The release valve of a vacuum lifting cup needs a body. The datum is the handle tube's axis on the flat outer face of a steel upright. Two M4 x 8 button screws, 41 mm apart at axis height, may enter the upright by 3 mm. Its 7 by 3 mm air slot lies 9 mm down; a 4 mm ball must let air out of the pad there but not back, sealed round by a 9 x 1.5 mm O-ring. The pad's rubber nipple, 4.7 mm bore, opens 25 mm down and 7.5 mm out. A lever 21.2 mm wide turns 15° on a 2.5 mm pin 15 mm out. Its 3 mm thick rubber disc closes the vent 9 mm down, its free face 12.5 mm out. Its 8 mm spring of 1 mm wire, fitted length 13.5 mm, starts 4.5 mm out and 11 mm up; inside it, a 4.5 mm spigot on the lever ends 15.5 mm out when shut. Finger load 100 N; vacuum 62 kPa; wet; 20,000 a year.

So many seats and passages in one small body call for injection moulding, here in PA6 with 30% glass, with side cores for stem and pivot.

One bore of 3 mm runs up from the stem and links ball seat and vent. The stem is 5.4 mm across behind its tapered tip, so the 4.7 mm nipple stretches over it and seals. The ball lies in a 4.2 mm pocket with a conical seat. Only 1.3 mm² is open round it, so returning air carries it to its seat.

The O-ring's groove is 1.15 mm deep, a squeeze of 23%. The vent nozzle ends 13 mm out and presses 0.5 mm into the lever's disc.

Two cheeks, 21.5 mm apart, hold the pin. A spigot inside the spring centres it and stops the lever at 15°.

The ears are solid under the screw heads and 5 mm high, which leaves 3 mm of screw for the upright. Elsewhere the back is cored to keep walls near 2.5 mm, and outer faces have 1° of draft.

CAD program (CadQuery, mm):

```python
"""Valve block. The origin is the brief's datum; y is up from the tube's axis, z is out from the upright."""

from math import radians, sqrt, tan
import cadquery as cq

DRAFT, LOW_SLOPE, WALL = 1, tan(radians(0.6)), 2.5  # moulded pieces; faces that guide or seal have the low slope
NIPPLE_X = 61.5
SHEET = 3
UPRIGHT_X = 51
VALVE_SCREW_Y = 20.5
PORT_DROP = 9
BLOCK_W, FLANGE_T, BLOCK_EAR = 30.5, 4.5, 9
EAR_HOLE, SEAT_D, SEAT_OUT = 4.5, 7.8, 5  # for a button head M4 x 8, whose tip ends flush
BLOCK_TOP = 17
BLOCK_DROP = 17
SPRING_UP = 11
PIVOT_OUT, CHEEK_GAP, CHEEK_R, CHEEK_BLEND = 15, 21.5, 5, 8
BARREL_W, BARREL_L, NOZZLE_D, PASSAGE_D = 9, 12, 3.5, 1.5  # the narrow passage throttles the air when the vacuum is let go
STEM_D, STEM_BORE, STEM_L = 5.4, 3, 15  # outside just behind the tapered tip, bore at the tip, length
BALL_D, BALL_OUT, POCKET_D = 4, 2.1, 4.2  # for a 4 mm precision ball; the pocket is so close that even slowly returning air carries it onto its seat
GLAND_ID = 9.2
GLAND_W = 2
GLAND_DEPTH = 1.15
PADDLE_T = 7
PADDLE_IN = 1.5
SPIGOT_D, SPIGOT_L, LEVER_SWING = 4.5, 2.5, 15
SEAL_T = 3
SEAL_SUNK = 2
SEAL_SQUEEZE = 0.5
CHEEK_HOLE = 2.7
VALVE_X = UPRIGHT_X + SHEET
STEM_OUT = NIPPLE_X - VALVE_X
STEM_TIP = (0, -BLOCK_DROP - STEM_L, STEM_OUT)
PADDLE_FLOOR = PADDLE_T - PADDLE_IN - WALL
SEAL_OUT = PIVOT_OUT - PADDLE_IN + SEAL_SUNK - SEAL_T


def make_stem_bore():
    """From the stem's tip up to the passage between ball seat and nozzle."""
    reach = STEM_L + BLOCK_DROP - PORT_DROP + PASSAGE_D
    return cq.Solid.makeCone(
        STEM_BORE / 2, STEM_BORE / 2 - LOW_SLOPE * reach, reach, cq.Vector(*STEM_TIP), cq.Vector(0, 1, 0)
    )


slope = tan(radians(DRAFT))
gland_r, apex = (GLAND_ID + GLAND_W) / 2, BALL_OUT + BALL_D / sqrt(2)
ears, body = [(-VALVE_SCREW_Y, 0), (VALVE_SCREW_Y, 0)], (0, (BLOCK_TOP - BLOCK_DROP) / 2, 0)
port = (0, -PORT_DROP, 0)
stem_bore = make_stem_bore()

# flange and cheeks, from the side
cheek_foot = CHEEK_R + (PIVOT_OUT - FLANGE_T) * slope
side = (
    cq.Workplane("YZ")
    .moveTo(-2 * BLOCK_DROP, -FLANGE_T)
    .lineTo(2 * BLOCK_DROP, -FLANGE_T)
    .lineTo(2 * BLOCK_DROP, FLANGE_T)
    .lineTo(cheek_foot, FLANGE_T)
    .lineTo(CHEEK_R, PIVOT_OUT)
    .threePointArc((0, PIVOT_OUT + CHEEK_R), (-CHEEK_R, PIVOT_OUT))
    .lineTo(-cheek_foot, FLANGE_T)
    .lineTo(-2 * BLOCK_DROP, FLANGE_T)
    .close()
    .extrude(BLOCK_W, both=True)
    .edges("|X")
    .edges(cq.selectors.BoxSelector((-1, -BLOCK_DROP, FLANGE_T - 0.1), (1, BLOCK_DROP, FLANGE_T + 0.1)))
    .fillet(CHEEK_BLEND)
)
outline = cq.Sketch().rect(BLOCK_W, BLOCK_TOP + BLOCK_DROP).vertices().fillet(2)
gap_h = PIVOT_OUT + CHEEK_R
gap = (
    cq.Workplane("XZ")
    .polyline([
        (-CHEEK_GAP / 2, FLANGE_T),
        (CHEEK_GAP / 2, FLANGE_T),
        (CHEEK_GAP / 2 + gap_h * slope, FLANGE_T + gap_h),
        (-CHEEK_GAP / 2 - gap_h * slope, FLANGE_T + gap_h),
    ])
    .close()
    .extrude(BLOCK_DROP, both=True)
)
block = (
    cq.Workplane("XY", origin=body)
    .placeSketch(outline)
    .extrude(PIVOT_OUT + 2 * CHEEK_R, taper=DRAFT)
    .intersect(side)
    .cut(gap)
)

flange = cq.Workplane("XY").slot2D(2 * VALVE_SCREW_Y + BLOCK_EAR, BLOCK_EAR).extrude(FLANGE_T, taper=DRAFT)
barrel = (
    cq.Workplane("XY", origin=(0, BARREL_L / 2 - BLOCK_DROP, 0))
    .rect(BARREL_W, BARREL_L)
    .extrude(STEM_OUT + BARREL_W / 2, taper=DRAFT)
    .faces(">Z")
    .edges("|Y")
    .fillet(3)
)
block = block.union(flange).union(barrel)

# vent nozzle
nozzle = cq.Solid.makeCone(
    NOZZLE_D / 2 + 2 * tan(radians(15)),
    NOZZLE_D / 2,
    2,
    cq.Vector(0, -PORT_DROP, SEAL_OUT + SEAL_SQUEEZE - 2),
    cq.Vector(0, 0, 1),
)
block = block.union(nozzle)

# holds the spring and stops the lever
spigot = cq.Solid.makeCone(
    SPIGOT_D / 2 + (PIVOT_OUT - FLANGE_T) * slope,
    SPIGOT_D / 2,
    PIVOT_OUT - FLANGE_T,
    cq.Vector(0, SPRING_UP, FLANGE_T),
    cq.Vector(0, 0, 1),
)
# the lever lands flat on it
landing = (
    cq.Workplane("XY")
    .circle(SPIGOT_D)
    .extrude(SPIGOT_D)
    .translate((0, SPRING_UP, PADDLE_FLOOR - SPIGOT_L))
    .rotate((0, 0, 0), (1, 0, 0), -LEVER_SWING)
    .translate((0, 0, PIVOT_OUT))
)
block = block.union(spigot).cut(landing)

stem = (
    cq.Workplane("XY", origin=STEM_TIP)
    .polyline([
        (0, 0),
        (STEM_D / 2 - 0.5, 0),
        (STEM_D / 2, 1),
        (STEM_D / 2 + LOW_SLOPE * STEM_L, 1 + STEM_L),
        (0, 1 + STEM_L),
    ])
    .close()
    .revolve(360, (0, 0, 0), (0, 1, 0))
)
seats = cq.Workplane("XY").pushPoints(ears).circle(SEAT_D / 2).extrude(SEAT_OUT)
block = block.union(stem).union(seats)

# cored back
pocket_x, pocket_low, pocket_high = BLOCK_W / 2 - WALL, WALL - BLOCK_DROP, BLOCK_TOP - WALL
boss_r = gland_r + GLAND_W
boss_x = sqrt(boss_r**2 - (pocket_low + PORT_DROP) ** 2)
pocket = (
    cq.Workplane("XY")
    .moveTo(-boss_x, pocket_low)
    .threePointArc((0, boss_r - PORT_DROP), (boss_x, pocket_low))
    .lineTo(pocket_x, pocket_low)
    .lineTo(pocket_x, pocket_high)
    .lineTo(-pocket_x, pocket_high)
    .lineTo(-pocket_x, pocket_low)
    .close()
    .extrude(FLANGE_T - WALL)
    .edges("|Z")
    .fillet(0.9)
    .faces(">Z")
    .edges()
    .fillet(0.6)
)
block = block.cut(pocket)

# O-ring groove
groove = (
    cq.Workplane("XY", origin=port)
    .circle(gland_r + GLAND_W / 2)
    .circle(gland_r - GLAND_W / 2)
    .extrude(GLAND_DEPTH)
)
# ball pocket, ball seat and passage to the nozzle
ball_pocket = (
    cq.Workplane("XZ", origin=port)
    .polyline([(0, 0), (POCKET_D / 2, 0), (POCKET_D / 2, apex - POCKET_D / 2), (0, apex)])
    .close()
    .revolve(360, (0, 0, 0), (0, 1, 0))
)
passage = cq.Workplane("XY", origin=port).circle(PASSAGE_D / 2).extrude(PIVOT_OUT + CHEEK_R)
block = block.cut(groove).cut(ball_pocket).cut(passage).cut(stem_bore)

ear_holes = cq.Workplane("XY").pushPoints(ears).circle(EAR_HOLE / 2).extrude(2 * SEAT_OUT)
cheek_holes = cq.Workplane("YZ", origin=(0, 0, PIVOT_OUT)).circle(CHEEK_HOLE / 2).extrude(BLOCK_W, both=True)
block = block.cut(ear_holes).cut(cheek_holes)

result = block
```
